- Holds the small forward-looking camera in a drone's nose, with its lens centred in the nose opening.
- Datum: x from the centre plane, y aft from the tip of the nose, z from the lens axis.
- The camera is 19 x 19 mm and lies from y 12 to 24. Its only fixings are M2 threads in both sides, at y 18, z 0. Its lead comes out of the middle of its back.
- The nose shell offers two round bosses, 6.4 mm across, with M2 threads at x ±19, z 0. Their faces look aft at y 28.
- Everything goes in from behind, before the nose is fitted to the fuselage.
- The camera weighs 9 g; a hard landing gives about 15 g, so 1.3 N.
- 25 a year.

The camera can only be held by its sides and the nose only from behind, so the bracket is a fork. Its back is a plate of 46 x 14 mm, 2 mm thick, which lies on the two bosses. Two arms, also 2 mm thick and 12 mm high, reach forward along the camera's sides to the screws at y 18. The arms stand exactly 19 mm apart, and the side screws pull them onto the camera.

The load is only 1.3 N, so 2 mm of nylon is ample. A window of 12 x 8 mm in the back lets the lead run straight out, with 4 mm between camera and plate for its bend.

I print it in PA12 powder, lying on edge. Arms and back then lie in the same layers, so the corners between them don't depend on the bond between layers. All four holes are 2.4 mm, clear for M2.

The part in FreeCAD (millimetres):

```python
"""Camera bracket. x and y are the brief's; z is counted from the soles of the drone's skids, so the lens axis lies at z = 100."""

import FreeCAD as App
import Part
from FreeCAD import Vector

SIDES = (1, -1)  # port, starboard
M2_CLEAR = 2.4
CAMERA_Z = 100
CAMERA_W = 19
CAMERA_SCREW_Y = 18
BRACKET_Y, BRACKET_T, BRACKET_SCREWS = 30, 2, [(way * 19, CAMERA_Z) for way in SIDES]


def rounded_plate(length, width, height, corner, radius):
    """A plate BRACKET_T thick, with the edges through its thickness rounded."""
    box = Part.makeBox(length, width, height, corner)
    return box.makeFillet(radius, [e for e in box.Edges if abs(e.Length - BRACKET_T) < 1e-6])


def make_camera_bracket():
    """A fork that holds the nose camera by its two side screws."""
    half = CAMERA_W / 2
    front = BRACKET_Y - BRACKET_T
    bracket = rounded_plate(46, BRACKET_T, 14, Vector(-23, front, CAMERA_Z - 7), 3)
    bracket = bracket.cut(rounded_plate(12, BRACKET_T, 8, Vector(-6, front, CAMERA_Z - 4), 2))
    for x, z in BRACKET_SCREWS:
        bracket = bracket.cut(Part.makeCylinder(M2_CLEAR / 2, BRACKET_T + 2, Vector(x, front - 1, z), Vector(0, 1, 0)))
    for way in SIDES:
        x = half if way > 0 else -half - BRACKET_T
        arm = rounded_plate(BRACKET_T, BRACKET_Y - CAMERA_SCREW_Y + 3.5, 12,
                            Vector(x, CAMERA_SCREW_Y - 4, CAMERA_Z - 6), 1)
        arm = arm.cut(Part.makeCylinder(M2_CLEAR / 2, BRACKET_T + 2,
                                        Vector(x - 1, CAMERA_SCREW_Y, CAMERA_Z), Vector(1, 0, 0)))
        bracket = bracket.fuse(arm)
    return bracket.removeSplitter()


result = make_camera_bracket()
Part.show(result)
```
